Each crank pin of an elliptical trainer carries a roller on two ball bearings. Outside the roller, a bracket grips the end of the pin. Something must fill the space between, so that the roller can't wander along the pin.

- Pin: 25 mm diameter, passing right through.
- Space from the bearing's inner ring to the bracket's flat face: 55 mm.
- A wave washer, 25.5 × 32 mm and 3 mm high when free, lies against the inner ring and should work at 1.5 mm.
- The inner ring is 33.6 mm across. The outer ring and the roller turn, and must not be touched.
- It carries only the washer's spring force; the foot's load goes through the pin.
- Indoors, dry. Two per machine, 20,000 a year.

With 1.5 mm left for the washer, the piece is 53.5 mm long. It carries only a light axial push, so a plain length of steel tube will do: 30 mm outside with a 2.3 mm wall, in S235.

That size gives a 25.4 mm bore, which slides over the 25 mm pin without machining. It must be ordered as cold-drawn precision tube, because 0.2 mm of play all round leaves no room for the weld bead inside ordinary welded tube. Cold-drawn tube with a 2.3 mm wall is a special order, though. The common 30 × 2 mm would do as well and should replace it: its bore is 26 mm, which leaves 0.5 mm of play all round, and the outside stays the same. The 30 mm outside stays within the 33.6 mm inner ring, so it can't rub on anything that turns, and still backs most of the washer's width.

At its working height the washer can still open by 1.5 mm if a piece is short, and close by 1.5 mm less the thickness of its own strip if a piece is long. That takes up the tolerance of a sawn length, which is a few tenths of a millimetre. The ends therefore need no turning. The pieces are sawn, tumbled to remove the burrs that would otherwise score the pin, and zinc plated.

The part in CadQuery (millimetres):

```python
"""Roller spacer."""

import cadquery as cq

ARM_Y = 110
ROLLER_L = 132
BRACKET_Y = 231
ROLLER_Y = ARM_Y - ROLLER_L / 2
WAVE_T = 1.5

d, wall = 30, 2.3
length = BRACKET_Y - ROLLER_Y - ROLLER_L - WAVE_T

# a length of stock along x
result = cq.Workplane("YZ").circle(d / 2).circle(d / 2 - wall).extrude(length)
```
